Two insulated wall panels butt together, and something has to tie them from the room side so that the outside stays free of screws. That is your part. Five go into each house, so 300 a year.

Take the seam and the slab's surface as datums. Each panel has a timber post, 76 mm wide, whose centre is 39.3 mm from the seam. The posts are pilot drilled for 5.5 mm tapping screws at heights of 200, 668, 1276, 1914 and 2380 mm. A floor bracket covers the foot of one post up to 160 mm. The wall ends at 2430 mm. The panels must stay flush when a gust puts 0.8 kPa on them. The room is heated but can be damp.

A flat strip does this job; a folded one would stand out into the room and gain little, since the posts already stiffen the panels. I cut it by laser from 3 mm 5052 aluminium, which needs no paint in a damp room.

It is 110 mm wide, so the screw rows at 39.3 mm either side of the seam keep almost 16 mm to the edge. Its length is 2230 mm, 25 mm past the first and last screws. The lower end then stands at 175 mm, clear of the floor bracket, and the upper end at 2405 mm, below the top of the wall.

Ten 6 mm holes match the pilots. They give the 5.5 mm screws half a millimetre for panels that don't meet quite true. The corners have a 3 mm radius, so that they don't catch hands.

CAD program (FreeCAD, mm):

```python
"""Seam batten. x = 0 is the seam, y = 0 the lowest screws, 200 above the slab, and z = 0 the face that lies on the posts."""

import FreeCAD as App
import Part
from FreeCAD import Vector

SKIN = 1.27
STUD_W = 76
STUD_AT = SKIN + STUD_W / 2
MID_SCREWS = (668, 1276, 1914)
HEAD_SCREWS = (2080, 2380)
SEAM_SCREWS = (200, *MID_SCREWS, HEAD_SCREWS[1])
TRIM_T, TRIM_W, BATTEN_END = 3, 55, 25
SCREW_HOLE = 6

screws = SEAM_SCREWS

length = screws[-1] - screws[0] + 2 * BATTEN_END
part = Part.makeBox(2 * TRIM_W, length, TRIM_T, Vector(-TRIM_W, -BATTEN_END, -TRIM_T))
corners = [e for e in part.Edges if e.BoundBox.ZLength > TRIM_T / 2]
part = part.makeFillet(3, corners)

holes = [
    Part.makeCylinder(SCREW_HOLE / 2, TRIM_T, Vector(x, y - screws[0], -TRIM_T))
    for x in (-STUD_AT, STUD_AT)
    for y in screws
]

result = part.cut(holes)
Part.show(result)
```
